A fixed steel pin in a small gearbox needs its upper end held by the moulded nylon cover. This part joins the two, 20,000 times a year.

Heights are from the underside of the cover's boss, positive upward.

- The pin is hardened and ground, 1.21 mm in diameter, and ends at 1.0. It must slide in when the cover is lowered, without noticeable play.
- The boss is 4.2 mm across. Its seat may be up to 2 mm deep, and closed at the top.
- A steel gear turns on the pin with its top at -0.3. It may float up and must not rub on the nylon.
- The pin pushes sideways with about 16 N at stall.
- There is grease inside the gearbox.

Nylon alone would be a poor seat for such a thin pin and would wear where the gear touches it. A turned brass bush solves both. It is 2.5 mm across and 1.4 mm long, which leaves almost 0.9 mm of boss round it.

The lower face stands 0.1 mm out of the boss, so the gear meets brass after 0.2 mm of float. The pin then reaches 1.1 mm into the bush. Less the chamfers, about 0.8 mm of that bears, so the bore carries 16 / (1.21 x 0.8) = 17 MPa. The nylon outside carries 16 / (2.5 x 1.0) = 6 MPa.

The outside is knurled and pressed by 0.02 mm into the blind seat. The bore is sized to 1.21 mm for a push fit on the ground pin. A 0.15 mm countersink at the lower face guides the pin when the cover comes down, and the outer edges are chamfered by the same amount to enter the seat.

The part in OpenSCAD (millimetres):

```openscad
// End bush.

$fn = 96;

EDGE_BREAK = 0.15;
PIN_PRESS = 0.01;
END_PIN_HOLE = 1.2;
END_PIN_D = END_PIN_HOLE + PIN_PRESS;

pin = END_PIN_D;
outside = 2.5;
length = 1.4;

// Knurled outside, with its thrust face on z = 0
rotate_extrude()
    polygon([
        [pin / 2 + EDGE_BREAK, 0],
        [outside / 2 - EDGE_BREAK, 0],
        [outside / 2, EDGE_BREAK],
        [outside / 2, length - EDGE_BREAK],
        [outside / 2 - EDGE_BREAK, length],
        [pin / 2, length],
        [pin / 2, EDGE_BREAK]
    ]);
```
